Please design the pin that anchors the cylinder which pushes a support leg outward. The cylinder lies inside a square tube, 280 across with 12.5 walls. Its fixed eye is 253 wide and is bored 30. The tube has a 30 mm reamed hole in its top and bottom walls, on one vertical axis.

The cylinder pushes with up to 49 kN. It stays in line with the tube, so nothing turns on the pin in service. It must go in from above, with the cylinder already in place, and must come out again for repairs after years in mud and water. Above the tube 320 is free once the leg's hose, which crosses over the pin about 100 above the tube, is pushed aside; below the tube there is more. Sixty are needed each year.

Nothing rubs here, so the pin needs no grease hole: it is a plain turned bar of 42CrMo4, coated with zinc flake.

The shank is 29.8 in diameter, which leaves 0.2 in the 30 mm holes for the coating, fitting and removal. The load shears it in two places: 49,000 N / (2 × 697 mm²) = 35 MPa. The eye nearly fills the tube, with 1 mm to each wall, so bending stays small.

A head of 42 × 12 rests on the tube's top and keeps the pin from falling through. A groove for a standard 30 mm circlip begins 280.5 below the head, so the ring sits just under the tube with 0.5 of end play. Another 7 mm or so of shank beyond the groove backs the ring. The tip has a 1 mm chamfer to find the eye and the lower hole. At 302 overall, the pin still lifts out within the 320 above the tube.

A pin of bare steel wouldn't come out after years in mud and water. Rust takes at least twice the room of the steel it eats, and would fill the 0.1 round the shank. So the pin gets a zinc flake coating 10 microns thick, which still leaves 0.18 of play, and waterproof grease goes on the shank and in the eye and both holes at fitting. With the circlip off, a jack and a 28 mm bar can then press it up from below.

The model, in OpenSCAD:

```openscad
// Pin 30x280. Its sizes are those before the zinc flake coating, 10 microns thick; it is greased at fitting.

$fn = 96;

PIN_PLAY = 0.2;
END_PLAY = 0.5;
PIN_HEAD = 12;
LEAD_IN = 1;

d = 30;
grip = 280;

// DIN 471: groove, thickness
groove = 28.6;
clip = 1.5;

r = (d - PIN_PLAY) / 2;
seat = -grip - END_PLAY;
end = seat - 9;

rotate_extrude()
    polygon([
        [0, end],
        [r - LEAD_IN, end],
        [r, end + LEAD_IN],
        [r, seat - clip - 0.15],
        [groove / 2, seat - clip - 0.15],
        [groove / 2, seat],
        [r, seat],
        [r, 0],
        [d / 2 + 6, 0],
        [d / 2 + 6, PIN_HEAD - 1],
        [d / 2 + 5, PIN_HEAD],
        [0, PIN_HEAD]
    ]);
```
